An upright guide roller turns on a fixed spindle, and this part closes its top: it keeps the roller from being lifted off and keeps coolant and chips out of the bearing. The datum is the flat end of the 30 mm spindle, 28 mm across inside a 1 mm chamfer, with an M10 thread for a socket screw whose head is 16 mm wide. The bearing's inner ring, 38 mm outside, lies 0.5 mm below the datum. Round it turns the roller's shell, 65 mm outside with a 55 mm mouth, ending 3.5 mm above the datum with a 1.5 mm outer chamfer. Bars slide along the shell and mustn't catch. 450 a year.

The cap stands still while the shell turns, so it has to cover the mouth without touching. A 35 mm hub sits on the spindle's end and lifts the rim 4.5 mm, which leaves 1 mm over the shell.

The hub overhangs the spindle by 2.5 mm all round. If the roller is lifted, the bearing's inner ring meets the hub after 0.5 mm, and the hub stays inside that ring's 38 mm, clear of the seal.

The rim is 63.5 mm across, three quarters of a millimetre inside the shell's surface when the cap is centred, and it drips onto the outer chamfer. But only the screw centres the cap. In an 11 mm hole it would have half a millimetre of play a side, and a 64 mm rim could come level with the shell, where bars reach it. So the screw hole is 10.5 mm, which leaves a quarter of a millimetre of play a side. With the cap pushed over, the rim stays half a millimetre inside the shell's surface on one side, and on the other it still ends above the chamfer, half a millimetre outside its inner edge, which is 62 mm across. From a 1 mm edge the top slopes up to a 26 mm flat for the screw's head, 9 mm above the seat. Coolant runs off the slope.

Nothing is welded to the cap, so it can be free-cutting bar, turned and zinc plated.

CAD program (CadQuery, mm):

```python
"""Guide cap."""

import cadquery as cq

M10_CLOSE = 10.5  # only the screw centres the cap
SEAT_SINK = 4
CAP_D, CAP_TOP, CAP_H, CAP_RIM = 63.5, 26, 9, 1
CAP_HUB, CAP_GAP = 35, 1
END_PLAY = 0.5  # between the cap and the upper inner ring, so that the screw loads neither bearing
CAP_LIFT = SEAT_SINK - END_PLAY + CAP_GAP

hub, rim = CAP_HUB / 2, CAP_D / 2
cap = (
    cq.Workplane("XZ")
    .polyline([(0, 0), (hub, 0), (hub, CAP_LIFT), (rim, CAP_LIFT), (rim, CAP_LIFT + CAP_RIM),
               (CAP_TOP / 2, CAP_H), (0, CAP_H)])
    .close()
    .revolve(360, (0, 0), (0, 1))
    .cut(cq.Workplane("XY").circle(M10_CLOSE / 2).extrude(CAP_H))
)

result = cap
```
